A small robot's head is split upright. The rear half closes it and holds the head on the neck.

All sizes in mm from the nodding axis, y backward, z up:

- Front half: meets at y = 8, where the outline is 92.2 wide, from z = 27.5 to 73.3. At each side a lip reaches 3 into this part, 2 inside the outline. A crest 62 wide runs over the top to z = 83.6 and has to end here.
- Neck tongue to be clamped: back face at y = 11, 40 wide, up to z = 52, with holes at x = ±13, z = 45.
- The screws are M3 x 14. They need 4 of thread in the front half, which begins at y = 5.
- The neck's top reaches back to y = 26 and up to z = 29.
- It carries 0.76 N m from the neck's drive.
- Seen from behind by visitors; 30 a year.

Two screws have to do everything: close the head and clamp the tongue. Their length fixes the stack. Of 14 mm, 4 go into the front half's thread and 6 through the tongue, so 4 mm of this part lie under each head. Posts 9.5 mm across carry that force straight onto the tongue's back, and the shell isn't bent by it.

I print it in PA12 powder. A mould would never pay at 30 a year, and the posts, the crest's end and the neck's opening come free. Printed back down and painted, it has its best skin where it is seen.

The wall is 1.6 mm, so the front half's lips have 0.4 mm to spare a side at the seam. But they run straight while the outline narrows by about 0.3 over their 3 mm, so their tips keep only 0.1, which printing and paint can use up. Before it is made, the inside of both side walls must be cut back by 0.3 mm over the first 3.5 mm from the seam, which leaves 1.3 mm of wall there. The outline narrows toward a flat back at y = 34 with a rounded edge, and the crest slopes down to the top of the head ahead of it. The seam is drawn 0.3 mm open, which hides small errors of both halves.

The model, in build123d:

```python
"""Head back. Clamps the neck link's tongue against the face"""

from collections import namedtuple
from functools import cache
from build123d import *

HEAD_SEAT, HEAD_SPLIT = 29, 8  # from the neck pitch axis: the head's underside, and its seam
WALL = 1.6
SEAM = 0.3  # between covers
SLIP = 0.2  # a side, round a servo or spigot in a printed piece
FLAT_HEAD = {2: (4.48, 1.3), 2.5: (5.6, 1.5), 3: (6.72, 2), 4: (8.96, 2.5), 5: (11.2, 3)}  # ISO 10642: head, key
CLEARANCE = {2: 2.4, 2.5: 2.9, 3: 3.4, 4: 4.5, 5: 5.5}
COUNTERBORE = {2: 4.3, 2.5: 5.2, 3: 6.5}
HEAD = [(-32, 39.3, 37, 70), (-27, 40.6, 32.6, 71.2), (-20, 43, 29.8, 72.4), (-10, 45.5, 28, 73.2), (0, 46.3, 27.5, 73.4),
        (HEAD_SPLIT, 46.1, 27.5, 73.3), (17, 44.8, 28, 72.8), (27, 41.3, 30.5, 70.8), (34, 35.5, 35.5, 66.5)]
TONGUE = (40, 6, 23)
FACE_Y, FACE_R, FACE_EDGE, FACE_WALL = -31, 170, 3, 2
EYE_X, EYE_Z, EYE, EYE_DEPTH = 18.8, 53.6, (6.5, 8.6), 2
CREST_HALF, CREST_ROOT, CREST_Z, CREST_Y = 31, 66, (79, 83.6), (-26, 22)
WINDOW_HALF, WINDOW_Z, WINDOW_DEPTH = 25.8, (77.6, 79.3), 6
CUT, COMMON = Mode.SUBTRACT, Mode.INTERSECT
HERE, SIDE, FRONT = Location(), Location(Plane.YZ), Location(Plane.XZ)
Y = Vector(0, 1, 0)
Z = Vector(0, 0, 1)
FAR = 200


def frame(origin, z, y=None):
    """A place with its z axis, and its y axis if that matters."""
    z = Vector(z).normalized()
    y = Vector(y) if y is not None else Z if abs(z.Z) < 0.9 else Y
    return Location(Plane(origin, x_dir=y.cross(z), z_dir=z))


def both(x, y):
    return [(-x, y), (x, y)]


def outline(corners):
    """A face from corners (u, v) or (u, v, radius)."""
    with BuildSketch() as sketch:
        Polygon(*[c[:2] for c in corners], align=None)
        for u, v, r in (c for c in corners if len(c) > 2 and c[2] > 0):
            fillet(sketch.vertices().sort_by_distance((u, v, 0))[0], r)
    return sketch.face()


def prism(face, start, end, at=HERE):
    return Solid.extrude(face.moved(Pos(0, 0, start)), (0, 0, end - start)).moved(at)


def slab(x0, x1, y0, y1, z0, z1, at=HERE):
    (x0, x1), (y0, y1), (z0, z1) = sorted((x0, x1)), sorted((y0, y1)), sorted((z0, z1))
    return Solid.make_box(x1 - x0, y1 - y0, z1 - z0, Plane((x0, y0, z0))).moved(at)


def rod(d, start, end, at=HERE):
    return Solid.make_cylinder(d / 2, abs(end - start), Plane((0, 0, min(start, end)))).moved(at)


def turned(corners, at=HERE):
    """Corners (radius, z) or (radius, z, fillet), revolved about z."""
    return Solid.revolve(outline(corners).moved(FRONT), 360, Axis.Z).moved(at)


Bolts = namedtuple("Bolts", "head m length grip seats insert")


def bolts(head, m, length, grip, at, spots=((0, 0),), insert=False):
    """Screws whose heads bear on z = 0 of a place and clamp the thickness grip; +z is the driver's side."""
    return Bolts(head, m, length, grip, [at * Pos(*spot) for spot in spots], insert)


def passages(screws, reach=0):
    """Clearance holes, with countersinks, or with counterbores that run out to reach."""
    r, low = CLEARANCE[screws.m] / 2, -screws.grip - 0.2
    if screws.head in ("flat", "sunk"):
        top = FLAT_HEAD[screws.m][0] / 2
        head = [(r, r - top), (top, 0), (top, reach + 0.2), (0, reach + 0.2)]
    else:
        top = COUNTERBORE[screws.m] / 2
        head = [(r, 0), (top, 0), (top, reach), (0, reach)] if reach else [(r, 0.2), (0, 0.2)]
    hole = turned([(0, low), (r, low), *head])
    return [hole.moved(seat) for seat in screws.seats]


def posts(screws, d, start, end):
    return [rod(d, start, end, seat) for seat in screws.seats]


HEAD_BOLTS = bolts("cap", 3, 14, TONGUE[1] + 4, frame((0, HEAD_SPLIT + TONGUE[1] / 2 + 4, 0), Y), both(13, 45), True)


def head_outline(y, half, bottom, top, wall=0):
    """Four arcs with round corners, like an old television screen."""
    half, bottom, top = half - wall, bottom + 1.4 * wall, top - wall
    low, high = (0.91 * half, bottom + 3), (0.905 * half, top - 4.2)
    with BuildSketch() as sketch:
        with BuildLine():
            ThreePointArc((-low[0], low[1]), (0, bottom), low)
            ThreePointArc(low, (half, (bottom + top) / 2), high)
            ThreePointArc(high, (0, top), (-high[0], high[1]))
            ThreePointArc((-high[0], high[1]), (-half, (bottom + top) / 2), (-low[0], low[1]))
        make_face()
        fillet(sketch.vertices(), 3.5)
    return sketch.face().moved(FRONT * Pos(0, 0, -y))


def arched(half, bottom, side, top):
    with BuildSketch() as sketch:
        with BuildLine():
            Polyline((-half, side), (-half, bottom), (half, bottom), (half, side))
            ThreePointArc((half, side), (0, top), (-half, side))
        make_face()
        fillet(sketch.vertices().filter_by(lambda v: v.Y > bottom + 1), 2)
    return sketch.face()


def behind(y):
    """All that lies behind a bowed face whose middle is at y."""
    return rod(2 * FACE_R, 0, FAR, Pos(0, y + FACE_R) * Rot(0, 0, 90))


def foremost(builder):
    return min((f for f in builder.faces() if f.area > 100), key=lambda f: f.center().Y)


def eyes(more=0):
    with BuildSketch() as sketch:
        with Locations(*both(EYE_X, EYE_Z)):
            Ellipse(EYE[0] + more, EYE[1] + more)
    return [prism(face, 0, 40, FRONT) for face in sketch.faces()]


@cache
def head_blank():
    """Face and back in one."""
    slope = prism(outline([(-40, 60), (CREST_Y[1] + 8, 60), (CREST_Y[1], CREST_Z[1] + 1, 14), (-40, CREST_Z[1] + 1)]), -FAR, FAR, SIDE)
    with BuildPart() as crest:
        add(prism(arched(CREST_HALF, CREST_ROOT, *CREST_Z), 40, -40, FRONT))
        add(slope, mode=COMMON)
        add(behind(CREST_Y[0]), mode=COMMON)
        fillet([e for e in foremost(crest).edges() if e.center().Z > CREST_ROOT + 1], 1.5)
        add(prism(arched(WINDOW_HALF, 60, *WINDOW_Z), 50, -CREST_Y[0] - WINDOW_DEPTH, FRONT), mode=CUT)
    with BuildPart() as room:
        loft([head_outline(*row, WALL) for row in (*HEAD[:-1], (HEAD[-1][0] - WALL, *HEAD[-1][1:]))])
        add(behind(FACE_Y + FACE_WALL), mode=COMMON)
        add(prism(arched(CREST_HALF - WALL, CREST_ROOT, CREST_Z[0] - WALL, CREST_Z[1] - WALL), -CREST_Y[0] - WINDOW_DEPTH - WALL, -40, FRONT) & slope.moved(Pos(0, -WALL - 0.1, -0.9)))
        add([*posts(HEAD_BOLTS, 9.5, 40, -7), *posts(HEAD_BOLTS, 7, -7, -60), *(eye - behind(FACE_Y + EYE_DEPTH + WALL) for eye in eyes(WALL))], mode=CUT)
    with BuildPart() as part:
        loft([head_outline(*row) for row in HEAD])
        add(behind(FACE_Y), mode=COMMON)
        fillet(foremost(part).edges() + part.faces().sort_by(Axis.Y)[-1].edges(), FACE_EDGE)
        add(crest.part)
        add(room.part, mode=CUT)
        add([slab(-30, 30, -16, 28, 0, HEAD_SEAT), slab(-TONGUE[0] / 2 - SLIP, TONGUE[0] / 2 + SLIP, HEAD_SPLIT - TONGUE[1] / 2, HEAD_SPLIT + TONGUE[1] / 2, 0, HEAD_SEAT + TONGUE[2] + 1)], mode=CUT)
    return part.part


with BuildPart() as part:
    add(head_blank())
    split(bisect_by=Plane.XZ.offset(-SEAM / 2 - HEAD_SPLIT), keep=Keep.BOTTOM)
    add(passages(HEAD_BOLTS, 30), mode=CUT)

result = part.part
```
